The control box of a portable car-charging lead has a shallow recess in its roof, with a display and three lamps below. This part is the printed face that covers the recess.

- Datum: middle of the box, y along it.
- Recess floor: flat, 49.6 mm wide at y = -80.8, 61.6 at y = 0, 65.6 at y = 64.3, with bowed sides and corners of 20.3 mm radius.
- A clear lens, 41 x 36 mm, lies flush in the floor, centred on (0, -50). The part must help to hold it and close the gap round it.
- Display opening in the roof: 35 x 18 mm, centred on (0, -45).
- Lamp holes: 4 mm, at x = -12, 0 and 12, y = -62.
- Rain, sun, grit, -25 to +40 C; a car's wheel may roll over the roof.
- 30,000 a year.

The part has to carry print, let light through in four places and seal the lens, all in a recess that a wheel may cross. A film does this with the least height. I use 0.2 mm polyester with adhesive on its back, cut from the roll on a steel-rule die.

The outline follows the recess floor with 0.3 mm of gap all round, so it drops in without trimming. The corners keep a 20 mm radius, which leaves no sharp tip to peel.

The display window is 35 x 18 mm, the same as the opening below. The lamp windows are 4 mm squares, so each shows the whole of its round hole. Round every window at least 3 mm of film lies on the lens, and it runs on past the lens's edge on to the roof. That bond backs up the glue in the lens's seat and covers its gap. The narrowest web, between display and lamps, is 6 mm, which a steel-rule die cuts easily.

CAD program (OpenSCAD, mm):

```openscad
// Overlay.

$fn = 180;

FILM = 0.2;
PANEL_Y = [-80.5, 0, 64];
PANEL_W = [49, 61, 65];
PANEL_R = 20;
PANEL_BOW = 0.3;
WINDOW = [35, 18];
WINDOW_Y = -45;
LAMP = 4;
LAMPS = [for (x = [-12, 0, 12]) [x, -62]];

eps = 0.01;

// Centre of the circle through three points.
function arc_centre(a, b, c) =
    let (u = b - a, v = c - a, uu = u * u, vv = v * v)
    a + [v[1] * uu - u[1] * vv, u[0] * vv - v[0] * uu] / (2 * cross(u, v));

// Points of a shallow arc from a through b to c, without c itself.
function arc(a, b, c, n = 32) =
    let (
        o = arc_centre(a, b, c),
        r = norm(a - o),
        start = atan2(a[1] - o[1], a[0] - o[0]),
        end = atan2(c[1] - o[1], c[0] - o[0]),
        sweep = (end - start + 540) % 360 - 180
    )
    [for (i = [0 : n - 1])
        let (t = start + sweep * i / n)
        o + r * [cos(t), sin(t)]];

// An outline with arched sides and ends and round corners, alike to both sides of x = 0.
module bowed(widths, ys, bow, radius) {
    right = [for (i = [0 : 2]) [widths[i] / 2, ys[i]]];
    left = [for (p = right) [-p[0], p[1]]];

    offset(r = radius) offset(delta = -radius)
        polygon(concat(
            arc(left[0], [0, ys[0] - bow], right[0]),
            arc(right[0], right[1], right[2]),
            arc(right[2], [0, ys[2] + bow], left[2]),
            arc(left[2], left[1], left[0])
        ));
}

module panel() {
    bowed(PANEL_W, PANEL_Y, PANEL_BOW, PANEL_R);
}

difference() {
    linear_extrude(FILM) panel();

    translate([0, WINDOW_Y, -eps])
        linear_extrude(FILM + 2 * eps) square(WINDOW, center = true);

    for (p = LAMPS)
        translate([p[0], p[1], -eps])
            linear_extrude(FILM + 2 * eps) square(LAMP, center = true);
}
```
